Sensors, vents, drains, relief valves and small expansion vessels all screw into our stainless pipework through one common port. Each unit has 26 of them, which makes 7,800 a year.

The fittings have a G3/4 parallel thread 16 mm long, a hexagon 36 mm across flats, and a seal ring under the shoulder. The port joins tubes of 203.2 × 4.8 mm and 304.8 × 6 mm, both in 316 stainless and opened with a 38 mm hole saw. It may look in any direction. The hexagon should stand at least 30 mm clear of the tube, so that a spanner can swing.

Design for 24 bar. The heaviest fitting is a vessel of about 23 kg when full, and it stands upright on its port.

With 7,800 a year and a round shape, this is a bar-turned part: 316 stainless, to weld to tube of the same steel, drilled and tapped in the same setting.

The outside is 37.7 mm, which drops into the 38 mm hole with 0.15 mm all round for the weld. The boss is 40 mm long. Its face stands 34.4 mm above the tube, and its foot ends close to the tube's inner surface, so little of it stands in the flow.

The G3/4 thread is 20 mm deep for a 16 mm stem, so the fitting's shoulder lands before the thread runs out. The thread stops about 14 mm above the tube, away from the weld's heat and shrinkage. Below it, a 24.6 mm bore continues through.

The flat end face is the seal: a ring 5.6 mm wide round the thread. At 24 bar the pressure pushes on the fitting with only 1.3 kN.

The model, in CadQuery:

```python
"""Boss."""

import cadquery as cq

BOSS_D = 37.7
BOSS_Z = (96, 136)
G34 = 26.44
G34_CORE = 24.6
G34_DEPTH = 20

length = BOSS_Z[1] - BOSS_Z[0]
result = (
    cq.Workplane("XY")
    .circle(BOSS_D / 2)
    .circle(G34_CORE / 2)
    .extrude(-length)
    .cut(cq.Workplane("XY").circle(G34 / 2).extrude(-G34_DEPTH))
)
```
